Design the elastic gear of a strain wave reducer, ratio 51, in a robot joint. It is held still; an oval ball bearing inside bends it, and the ring gear round it turns. z = 0 is the housing's face.

- Ring gear: 102 teeth, module 0.4, 20°, profile shift 2.27, tips 42.08 mm, roots 43.4 mm, from z = 11.5 to 16.6.
- Flexible bearing: 40 mm outside, z = 10.5 to 16.5, lift 0.4 mm.
- Housing: a 59 mm well, 1.8 deep, with a sealing cord at its floor; a 38 mm boss rises to z = 8.7.
- Clamping ring: face at z = 3, spigot 57.39 mm down to z = −0.5, sealed by a cord.
- Six M2.5 screws on 62.5 mm from 30°; a 2 mm locating pin at radius 32, 135°.
- Output plate: from z = 16.9.

Outside at most 70 mm. Torque 30 N m at worst; the bearing turns at up to 4,080 rpm, bending each point twice a turn. Runs in grease. 1,500 a year.

With 102 teeth outside and a ratio of 51, this gear has 100. Two opposing needs set the wall: torque wants it thick, bending wants it thin. At 0.155 mm, 30 N m gives 76 MPa of shear.

The cup opens outward at its foot into a diaphragm, 0.15 mm thick near the knee and 0.12 further out, and then into a stiff 3 mm brim that takes the clamp. The diaphragm is sunk 1.2 mm into the housing's well, which lengthens the cup to 17.7 mm and eases its bending. A 0.8 mm radius outside the knee avoids a sharp corner.

The bent cup spreads toward its mouth, so the 5 mm wide teeth taper by 0.08 mm a side there. The brim's bore flares at 20° with rounded edges, so that the cord isn't cut on entry.

It is turned from tempered 42CrMo4. Outside and teeth are cut while the wall is thick; the bore is thinned last. The pin's hole is 2.1 mm, because the pilots do the centring.

The model, in build123d:

```python
"""Flexspline. Drawn round, as it is made; fitted, the wave bearing pushes its teeth into the ring gear's at two places and draws them clear between"""

import math
from build123d import *

BRIM_T = 3
BRIM_D = 69.8
EDGE = 0.2
SEAT = 0.01
CLOSE_SLIP = 0.01  # play of the brim's pilot in the housing's well, on the diameter
CLEAR = {2: 2.2, 2.5: 2.6}
CORD_LEAD, CORD_LEAD_ANGLE, CORD_LEAD_R = 0.3, 20, 0.3  # ISO 3601-2 lead-in for the brim's O-ring, whose squeeze is 0.2
CORD_LEAD_L = CORD_LEAD / math.tan(math.radians(CORD_LEAD_ANGLE))


def ring_of(pcd, count, start=0):
    """Centres of evenly spaced holes."""
    return [polar(pcd / 2, start + 360 * k / count) for k in range(count)]


def polar(r, angle, across=0):
    """The point r out along angle, and across to the left of that line."""
    c, s = math.cos(math.radians(angle)), math.sin(math.radians(angle))
    return r * c - across * s, r * s + across * c


RING_PCD = 62.5
RING_SCREW = 2.5
RING_SCREWS = ring_of(RING_PCD, 6, 30)
MODULE = 0.4
FLEX_TEETH = 100
PRESSURE_ANGLE = 20
SHIFT = 2.25
FLEX_TIP_D, FLEX_ROOT_D = MODULE * (FLEX_TEETH + 2 * SHIFT + 1.5), MODULE * (FLEX_TEETH + 2 * SHIFT - 2.5)
WAVE_OD = 40
WAVE_W = 6
FLEX_L, FLEX_SUNK, TOOTH_W, TOOTH_RAMP = 16.5, 1.2, 5, 1.1  # the mouth above the housing's face, and the diaphragm under it
BALL_Z = FLEX_L - WAVE_W / 2
MOUTH_RELIEF = 0.08
FLEX_WALL, DIAPHRAGM_T, KNEE_R, ROOT_R, DIAPHRAGM_TAPER = 0.15, 0.12, 0.8, 0.5, (42, 46)
BRIM_BORE, BRIM_PILOT_D = 57.4, 59
FLEX_KNEE, FLEX_FLOOR = FLEX_WALL - FLEX_SUNK, DIAPHRAGM_T - FLEX_SUNK
PLUG_ANGLE = 135
PLUG_PIN_R = 32
PLUG_PIN = polar(PLUG_PIN_R, PLUG_ANGLE)
PLUG_PIN_HOLE = 2.1  # the pilots centre brim and housing, and the pin only clocks them


class Round(float):
    """A corner radius in place of a chamfer."""


FLEX_BAND = [(FLEX_TIP_D - 2 * MOUTH_RELIEF, FLEX_L, 0.1), (FLEX_TIP_D, BALL_Z), (FLEX_TIP_D, FLEX_L - TOOTH_W)]
FLEX_CORD_LEAD = [(BRIM_BORE, BRIM_T - CORD_LEAD_L, Round(CORD_LEAD_R)), (BRIM_BORE + 2 * CORD_LEAD, BRIM_T, Round(CORD_LEAD_R))]
FLEX_SHELL = [(WAVE_OD + 2 * FLEX_WALL, FLEX_L - TOOTH_W - TOOTH_RAMP), (WAVE_OD + 2 * FLEX_WALL, FLEX_KNEE, Round(KNEE_R)),
              *zip(DIAPHRAGM_TAPER, (FLEX_KNEE, FLEX_FLOOR)), (BRIM_BORE, FLEX_FLOOR, Round(ROOT_R)), *FLEX_CORD_LEAD]
FLEX_BRIM = [(BRIM_D, BRIM_T, EDGE), (BRIM_D, 0, EDGE), (BRIM_PILOT_D - CLOSE_SLIP, 0), (BRIM_PILOT_D - CLOSE_SLIP, -FLEX_SUNK, EDGE)]
FLEX_OUT = [*FLEX_BAND, *FLEX_SHELL, *FLEX_BRIM]
FLEX_IN = [(WAVE_OD - SEAT, FLEX_L, 0.1), (WAVE_OD - SEAT, -FLEX_SUNK, Round(KNEE_R + FLEX_WALL))]


def half_section(outside, inside):
    """The section of a turned piece on one side of its axis, with its chamfers and radii."""
    corners = [*outside, *reversed(inside)]
    with BuildSketch(Plane.XZ) as section:
        Polygon(*[(d / 2, z) for d, z, *_ in corners], align=None)
        for d, z, size in (c for c in corners if len(c) == 3):
            corner = section.vertices().sort_by_distance((d / 2, z, 0))[0]
            (fillet if isinstance(size, Round) else chamfer)(corner, size)
    return section.sketch


def down(points, z):
    """Places for holes and screws that go down from height z."""
    return [Location((x, y, z)) for x, y in points]


def flank_angle(teeth, shift, d):
    """From the middle of a flexspline's tooth, or of a ring gear's gap, to its involute flank at diameter d."""
    involute, angle = lambda a: math.tan(a) - a, math.radians(PRESSURE_ANGLE)
    at_d = math.acos(MODULE * teeth * math.cos(angle) / d)
    return math.degrees((math.pi / 2 + 2 * shift * math.tan(angle)) / teeth + involute(angle) - involute(at_d))


def gap_outline(flank):
    """One gap between teeth, on +x, from three (diameter, angle) points of its flank."""
    with BuildSketch() as gap:
        with BuildLine():
            left, right = [ThreePointArc(*[polar(d / 2, side * angle) for d, angle in flank]) for side in (1, -1)]
            Line(left @ 0, right @ 0)
            Line(left @ 1, right @ 1)
        make_face()
    return gap.sketch


FLEX_FLANK = [(d, 180 / FLEX_TEETH - flank_angle(FLEX_TEETH, SHIFT, d)) for d in (FLEX_ROOT_D, (FLEX_ROOT_D + FLEX_TIP_D) / 2, FLEX_TIP_D + 0.1)]


def flexspline_gap():
    gap = gap_outline(FLEX_FLANK)
    with BuildPart(mode=Mode.PRIVATE) as cut:
        loft([Pos(-sunk, 0, z) * gap for sunk, z in ((0, FLEX_L - TOOTH_W - TOOTH_RAMP), (0, BALL_Z), (MOUTH_RELIEF, FLEX_L))], ruled=True)
    return cut.part


gap = flexspline_gap()
with BuildPart() as spline:
    revolve(half_section(FLEX_OUT, FLEX_IN), Axis.Z)
    with PolarLocations(0, FLEX_TEETH, 180 / FLEX_TEETH):
        add(gap, mode=Mode.SUBTRACT)
    with Locations(*down(RING_SCREWS, BRIM_T)):
        Hole(CLEAR[RING_SCREW] / 2)
    with Locations(*down([PLUG_PIN], BRIM_T)):
        Hole(PLUG_PIN_HOLE / 2)

result = spline.part
```
